Job: insulate one side of a stator coil from the iron and from the coil of the next phase, in a motor on a 200 V three-phase supply. The winding reaches about 100 °C.

Measure from the motor axis along the tooth's middle line. The tooth's flank lies 1.4 from that line, between the back of its tip at 12.7 and the yoke at 16.5. The next coil begins beyond a plane 15 degrees from the line. The iron is 27 long. At each end a plastic saddle, as wide as the tooth, stands 2.3 above the iron, and the end turns rise another 2.35 over it, between plastic cheeks at 12.7 and 16.5 that are 4.85 tall. Wire is wound straight onto the insulated tooth, 98 turns, and every tenth of a millimetre costs copper. Two per tooth, twelve teeth: 1.2 million a year.

Thickness is what this part must save, so I use polyester film of 0.125 mm, die-cut flat and folded hot over a form.

The section goes right round one side of the coil: a web on the tooth's flank, a leg on the tip, a leg on the yoke, and a 3 mm flap on each leg. The flaps stay open for winding and then close over the turns, one on the other. Where they overlap, over the middle of the slot, four films part the phases, counting the neighbour's; near the tip and the yoke there are two.

Along the motor the web is 31 long, so a cuff of 2 mm laps the saddle at each end and no bare iron edge faces the wire. It stops there because the wire then bends over the saddle. Legs and flaps run on to 36.3, beside the end turns, and end 0.2 below the top of the cheeks. Fold radii are one and a half times the film's thickness, measured to the middle of the film; the form's edges have 0.125.

The model, in CadQuery:

```python
"""Slot liner. Film right round one side of a coil: its flaps close over the finished turns and part them from the next phase. Z = 0 is the middle of the stack."""

from math import cos, radians, sin, tan
import cadquery as cq

STATOR_BORE = 37
TEETH = 12
SHEET_T = 0.5
MAIN_SHEETS = 48
END_SHEETS = 3
STACK_L = (MAIN_SHEETS + 2 * END_SHEETS) * SHEET_T
SLOT_ANGLE = 180 / TEETH
SHRINK = 0.05  # the iron is so much larger than the bore of the housing that is shrunk onto it
STATOR_D = STATOR_BORE + SHRINK
TOOTH_W = 2.8
TIP_BACK = 12.7
YOKE_FACE = 16.5
LINER_T, LINER_CUFF, FLAP_REACH, FLAP_GAP = 0.125, 2, 3, 0.02  # the cuff stands out past the iron, and laps the bobbin's saddle
SADDLE_R = 0.3
END_TURNS_OUT = 2.35
SADDLE_H = LINER_CUFF + SADDLE_R
LINER_WING = SADDLE_H + END_TURNS_OUT
COIL_INSET = 2 * LINER_T + FLAP_GAP


def lean(height, angle):
    """How far a line at this angle moves sideways over a length."""
    return height * tan(radians(angle))


def slot_side(x, inset):
    """A point so far short of the plane between two teeth."""
    return (x, lean(x, SLOT_ANGLE) - inset / cos(radians(SLOT_ANGLE)))


def liner_corners(depth):
    """The film at this depth from its outside: inner flap, leg on the tip, web on the flank, leg on the yoke, outer flap."""
    inner, outer, web = TIP_BACK + depth, YOKE_FACE - depth, TOOTH_W / 2 + depth
    under, over = COIL_INSET - LINER_T + depth, depth
    # the flaps end square to their own length
    square = (depth - LINER_T / 2) * sin(radians(SLOT_ANGLE))
    inner_end = TIP_BACK + LINER_T / 2 + FLAP_REACH + square
    outer_end = YOKE_FACE - LINER_T / 2 - FLAP_REACH + square
    return [slot_side(inner_end, under), slot_side(inner, under), (inner, web), (outer, web), slot_side(outer, over), slot_side(outer_end, over)]


outside, inside = liner_corners(0), liner_corners(LINER_T)
liner = (
    cq.Workplane("XY")
    .workplane(offset=-(STACK_L / 2 + LINER_WING))
    .polyline(outside + inside[::-1])
    .close()
    .extrude(STACK_L + 2 * LINER_WING)
)
for corners, radius in ((inside, LINER_T), (outside, 2 * LINER_T)):
    for x, y in corners[1:-1]:
        liner = liner.edges("|Z").edges(cq.selectors.NearestToPointSelector((x, y, 0))).fillet(radius)

# legs and flaps run on beside the end turns; the web ends where the wire bends over the saddle
web_end = (
    cq.Workplane("XY")
    .box(STATOR_D, TOOTH_W + 4 * LINER_T, LINER_WING, centered=(True, True, False))
    .translate((0, 0, STACK_L / 2 + LINER_CUFF))
)
liner = liner.cut(web_end).cut(web_end.mirror("XY"))

result = liner
```
